This is the body of a welding robot's wrist. Origin: wrist centre; x forward, y along the bend axis.

- Forearm face x = −236: 40 mm bore; M6 screws at y ±46, z ±29; 6 mm dowel at y 34; 22 mm wire passage.
- Reducer, 62 mm body, entering at y = −55: twelve M3 on 71 mm.
- Bearing 65 × 7, flush at y = +55: three M3 on 72 mm for keeper washers.
- Between them a head 82 mm wide swings ±140°, reaching x = −87.
- Motors 40 mm square, 92 long, lie across at x = −117 (from −y) and −171 (from +y), each on two M3 at z ±27.
- Covers on both sides: rims R45 about x = 0 and R37 about x = −171; M4 at (−144, ±30), (−58, ±35).
- 5 mm zero pin at x = −40, +y side; a user's M6 on top at x = −223.

Rear face: 130 N m twist, 250 N m bending. It runs warm. 500 yearly.

Two cheeks, a motor room and a rear flange in one light piece call for a cored casting. I choose sand-cast A356 in T6; at 500 a year a die would be hard to justify. Bores, faces and threads are milled in three set-ups, and the user's M6 is drilled and tapped from above.

At the parting, z = 0, the cheeks run from 43 to 55 mm either side of the centre, so the swinging head has 2 mm on each side. The throat lies 88 mm behind the axis, just clear of the head at full bend. The motor room is open right across, because the motors enter from opposite sides. Wire ways run above and below it.

The cheeks' inner faces reach up to 45 mm deep from the parting. Without draft they would tear the sand as the pattern is drawn, so they lean 1° up and down from the parting, taken off the cheeks. That is 0.8 mm at the rim, and the head keeps its 2 mm. The covers' M4 threads are 7 mm deep: at x = −58 their drills then stop 1.7 mm short of the leaning face, where 8 mm would leave only 0.7 mm.

The bearing's seat is 0.02 mm tight. At 30 K warmer, aluminium outgrows the steel ring by 65 × 11 × 10⁻⁶ × 30 = 0.02 mm and lets go, so the keepers matter.

At the rear, four M6 at 54 mm radius hold 4 × 9 × 0.15 × 54 = 290 N m at 9 kN each. Bending adds 250 / (4 × 29) = 2.2 kN to a screw.

The part in FreeCAD (millimetres):

```python
"""Wrist fork."""

import math

import FreeCAD as App
import Part
from FreeCAD import Vector

PITCH = {3: 0.5, 4: 0.7, 6: 1}
TAP_DRILL = {3: 2.5, 4: 3.3, 6: 5}
LEAD_IN = 0.5
PILOT_PLAY = 0.08
PRESS = 0.02
ZERO_PIN = 5  # a gauge pin drops through a pair of reamed holes when the axis stands at zero
X, Y, Z = Vector(1, 0, 0), Vector(0, 1, 0), Vector(0, 0, 1)


def outline(corners):
    """A face through corners of (point,) or (point, corner radius)."""
    ends = []
    for before, (p, *radius), after in zip(corners[-1:] + corners[:-1], corners, corners[1:] + corners[:1]):
        if not radius:
            ends.append([p])
            continue
        r = radius[0]
        u, v = (before[0] - p).normalize(), (after[0] - p).normalize()
        half = u.getAngle(v) / 2
        middle = (u + v).normalize()
        ends.append([p + u * (r / math.tan(half)), p + middle * (r / math.sin(half) - r), p + v * (r / math.tan(half))])
    edges = []
    for corner, following in zip(ends, ends[1:] + ends[:1]):
        if len(corner) == 3:
            edges.append(Part.Arc(*corner).toShape())
        if (corner[-1] - following[0]).Length > 1e-6:
            edges.append(Part.LineSegment(corner[-1], following[0]).toShape())
    return Part.Face(Part.Wire(edges))


def along_x(points, x0, x1):
    """A prism from x0 to x1 over (y, z) or (y, z, corner radius)."""
    return outline([(Vector(x0, y, z), *r) for y, z, *r in points]).extrude(X * (x1 - x0))


def along_y(points, half):
    """A prism from -half to half over (x, z) or (x, z, corner radius)."""
    return outline([(Vector(x, -half, z), *r) for x, z, *r in points]).extrude(Y * (2 * half))


def oblong(u0, u1, v0, v1, radius):
    return [(u0, v0, radius), (u1, v0, radius), (u1, v1, radius), (u0, v1, radius)]


def oval(back, back_radius, front_radius, y):
    """Two arcs, about (back, 0) and the origin, and their tangents."""
    s = (back_radius - front_radius) / -back
    c = math.sqrt(1 - s * s)
    a, b = [[Vector(x + r * s, y, way * r * c) for way in (-1, 1)] for x, r in ((back, back_radius), (0, front_radius))]
    return Part.Face(Part.Wire([
        Part.LineSegment(a[0], b[0]).toShape(),
        Part.Arc(b[0], Vector(front_radius, y, 0), b[1]).toShape(),
        Part.LineSegment(b[1], a[1]).toShape(),
        Part.Arc(a[1], Vector(back - back_radius, y, 0), a[0]).toShape(),
    ]))


def turned(profile, point, out):
    """A profile of (radius, z) revolved about its z axis, which points along out from point."""
    points = [Vector(r, 0, z) for r, z in profile]
    solid = Part.Face(Part.makePolygon(points + points[:1])).revolve(Vector(0, 0, 0), Z, 360)
    solid.Placement = App.Placement(point, App.Rotation(Z, out))
    return solid


def circle(y, pcd, angles):
    """Points on a pitch circle about the y axis."""
    return [Vector(pcd / 2 * math.cos(math.radians(a)), y, pcd / 2 * math.sin(math.radians(a))) for a in angles]


DRILL_POINT = 140


def blind(d, depth, core, full, out, spots):
    """Holes of d to depth, after a drill of diameter core that goes to full."""
    tip = full + core / 2 / math.tan(math.radians(DRILL_POINT / 2))
    profile = [(0, 0), (d / 2, 0), (d / 2, -depth), (core / 2, -depth), (core / 2, -full), (0, -tip)]
    return [turned(profile, p, out) for p in spots]


def drilled(d, depth, out, point):
    return [Part.makeCylinder(d / 2, depth, point, out * -1)]


def tapped(m, depth, out, spots):
    return blind(m, depth, TAP_DRILL[m], depth + 3 * PITCH[m], out, spots)


def reamed(d, depth, out, spots):
    return blind(d, depth, d - 0.2, depth + 2, out, spots)


def bored(d, depth, out, point):
    r = d / 2
    return [turned([(0, 0), (r + LEAD_IN, 0), (r, -LEAD_IN), (r, -depth), (0, -depth)], point, out)]


J5_WAVE_BODY, J5_WAVE_PCD, J5_WAVE_ANGLES = 62, 71, range(15, 360, 30)
FORK_BACK = -236
FORK_SPIGOT = 40
FORK_BOLTS = [Vector(FORK_BACK, y, z) for y in (-46, 46) for z in (-29, 29)]
FORK_DOWEL_Y = 34

CHEEK_IN, CHEEK_OUT, CHEEK_FRONT, CHEEK_BACK, FORK_HALF, FORK_THROAT = 43, 55, 45, 37, 35, -88
CHEEK_DRAFT = 1  # the inner faces lean so far from the head, up and down from the parting
J5_MOTOR_X = -117
J6_MOTOR_X = -171
PLATE_SCREWS = 54
CHEEK_BEARING = (50, 65, 7)
KEEPER_PCD = 72
COVER_SCREWS = [(-144, 30), (-144, -30), (-58, 35), (-58, -35)]
J5_ZERO_X = -40


def drafted_section(half, high, radius):
    """A rounded box across x that leans in from the parting."""
    top = half - high * math.tan(math.radians(2))
    return [(half, 0), (top, high, radius), (-top, high, radius), (-half, 0), (-top, -high, radius), (top, -high, radius)]


def wrist_ears(x0, x1):
    """The flange between forearm and fork, with an ear at each corner."""
    flange = along_y([(x0, -40), (x1, -40), (x1 + 1.5, 0), (x1, 40), (x0, 40)], 60)
    return flange.common(along_x(drafted_section(54, FORK_HALF + 1, 7), x0 - 2, x1 + 2))


def fork_skin():
    ears = wrist_ears(FORK_BACK, FORK_BACK + 20)

    # one block, parted by a gap that widens from the parting
    high = CHEEK_FRONT + 5
    wide = CHEEK_IN + high * math.tan(math.radians(CHEEK_DRAFT))
    block = oval(J6_MOTOR_X, CHEEK_BACK, CHEEK_FRONT, -CHEEK_OUT).extrude(Y * (2 * CHEEK_OUT))
    gap = along_x([(CHEEK_IN, 0), (wide, high), (-wide, high), (-CHEEK_IN, 0), (-wide, -high), (wide, -high)],
                  FORK_BACK - 10, FORK_BACK + 290)
    cheeks = block.cut(gap)

    body = along_y([(FORK_BACK, -40), (FORK_THROAT - 1, -40, 26), (FORK_THROAT, 0), (FORK_THROAT - 1, 40, 26), (FORK_BACK, 40)], 50)
    body = body.common(along_x(drafted_section(CHEEK_IN + 3, FORK_HALF + 1, 9), FORK_BACK - 10, FORK_BACK + 190))
    web = Part.makeBox(FORK_THROAT - 16 - J6_MOTOR_X, 2 * CHEEK_IN + 2, 2 * FORK_HALF + 2,
                       Vector(J6_MOTOR_X, -CHEEK_IN - 1, -FORK_HALF - 1))
    spigot = Part.makeCylinder((FORK_SPIGOT - PILOT_PLAY) / 2, 10, Vector(FORK_BACK - 3, 0, 0), X)
    return body.multiFuse([ears, web, spigot] + cheeks.Solids).removeSplitter()


def fork_room():
    """Takes the two motors crosswise, with a way for their wires above and below"""
    motors = along_y(oblong(J6_MOTOR_X - 23, J5_MOTOR_X + 22, -22.5, 22.5, 6), CHEEK_OUT + 4)
    wires = along_x(oblong(-37, 37, -31, 31, 8), FORK_BACK + 21, FORK_BACK + 121)
    return motors.fuse(wires)


bores = (
    bored(CHEEK_BEARING[1] - PRESS, CHEEK_BEARING[2], Y, Vector(0, CHEEK_OUT, 0))
    + bored(61, 7, Y, Vector(0, CHEEK_OUT - CHEEK_BEARING[2], 0))
    + bored(J5_WAVE_BODY, 14, -Y, Vector(0, -CHEEK_OUT, 0))
)

holes = (
    tapped(6, 13, -X, FORK_BOLTS)
    + reamed(6, 6, -X, [Vector(FORK_BACK, FORK_DOWEL_Y, 0)])
    + tapped(6, 9, Z, [Vector(-223, 0, FORK_HALF + 1)])
    + drilled(22, 26, -X, Vector(FORK_BACK - 3, 0, 0))
    + drilled(ZERO_PIN, CHEEK_OUT - CHEEK_IN + 1, Y, Vector(J5_ZERO_X, CHEEK_OUT, 0))
    + tapped(3, 7, -Y, circle(-CHEEK_OUT, J5_WAVE_PCD, J5_WAVE_ANGLES))
    + tapped(3, 7, Y, circle(CHEEK_OUT, KEEPER_PCD, (0, 120, 240)))
)
for way, plate_x in ((-1, J5_MOTOR_X), (1, J6_MOTOR_X)):
    holes += tapped(4, 7, Y * way, [Vector(x, way * CHEEK_OUT, z) for x, z in COVER_SCREWS])
    holes += tapped(3, 7, Y * way, [Vector(plate_x, way * CHEEK_OUT, z) for z in (-PLATE_SCREWS / 2, PLATE_SCREWS / 2)])

part = fork_skin().cut(fork_room())
part = part.cut(bores)
part = part.cut(holes)

result = part.removeSplitter()
Part.show(result)
```
